Each rear corner of a die cart's service platform needs something to be screwed down to. The platform is a 10 mm steel sheet, held there by a countersunk M10 screw 25 mm long, whose axis is 30 mm from the inner face of the deck's upright rear wall; the sheet rests level with the top of that wall, and a side girder stands 61 mm outboard of the screw. A fitter standing on the corner loads it with 1 kN, and 40 pieces are used a year.

All this has to be is a thread in the right place, so I use a block of flat bar, 50 × 40 × 20 mm, welded to the rear wall with its top level with the wall's. Bar in S355 needs only a saw cut, and it welds to the frame without special care.

The screw reaches 15 mm below the sheet. The M10 thread runs right through the 20 mm, so the screw cannot bottom and chips fall out. Its axis is 30 mm from the wall, which leaves 20 mm of steel beyond it.

With 1 kN at the screw the bar sees 1,000 × 30 / 2,667 = 11 MPa at the wall. The weld has less section: fillets of 3 mm throat down the two 20 mm sides, which leave the top flat for the sheet, have 2 × 3 × 20² / 6 = 400 mm³ and see 1,000 × 30 / 400 = 75 MPa. Both are low for S355, so the thread length sets the thickness and strength does not. The thread is cut after welding, to match the platform's hole.

CAD program (build123d, mm):

```python
"""Platform pad."""

import math
from build123d import *

REAR_WALL_T = 10
PLATFORM_PAD, PLATFORM_CORNER = (50, 40, 20), (40, 534)


def mid(span):
    return (span[0] + span[1]) / 2


def size(span):
    return span[1] - span[0]


def both(width):
    return -width / 2, width / 2


def point_on(axis, along, u, v):
    return {"x": (along, u, v), "y": (u, along, v), "z": (u, v, along)}[axis]


def entries(axis, start, end, points):
    way = point_on(axis, math.copysign(1, end - start), 0, 0)
    return Locations(*[Plane(point_on(axis, start, u, v), z_dir=way).location for u, v in points])


ON_BASE = (Align.CENTER, Align.CENTER, Align.MIN)


def block(x, y, z, mode=Mode.ADD):
    with Locations((mid(x), mid(y), mid(z))):
        Box(abs(size(x)), abs(size(y)), abs(size(z)), mode=mode)


def boss(axis, diameter, span, points=((0, 0),), mode=Mode.ADD):
    with entries(axis, *span, points):
        Cylinder(diameter / 2, abs(size(span)), align=ON_BASE, mode=mode)


def bore(axis, diameter, span, points=((0, 0),)):
    boss(axis, diameter, span, points, Mode.SUBTRACT)


with BuildPart() as pad:
    block((0, PLATFORM_PAD[0]), both(PLATFORM_PAD[1]), (-PLATFORM_PAD[2], 0))
    bore("z", 10, (0, -PLATFORM_PAD[2]), [(PLATFORM_CORNER[0] - REAR_WALL_T, 0)])

result = pad.part
```
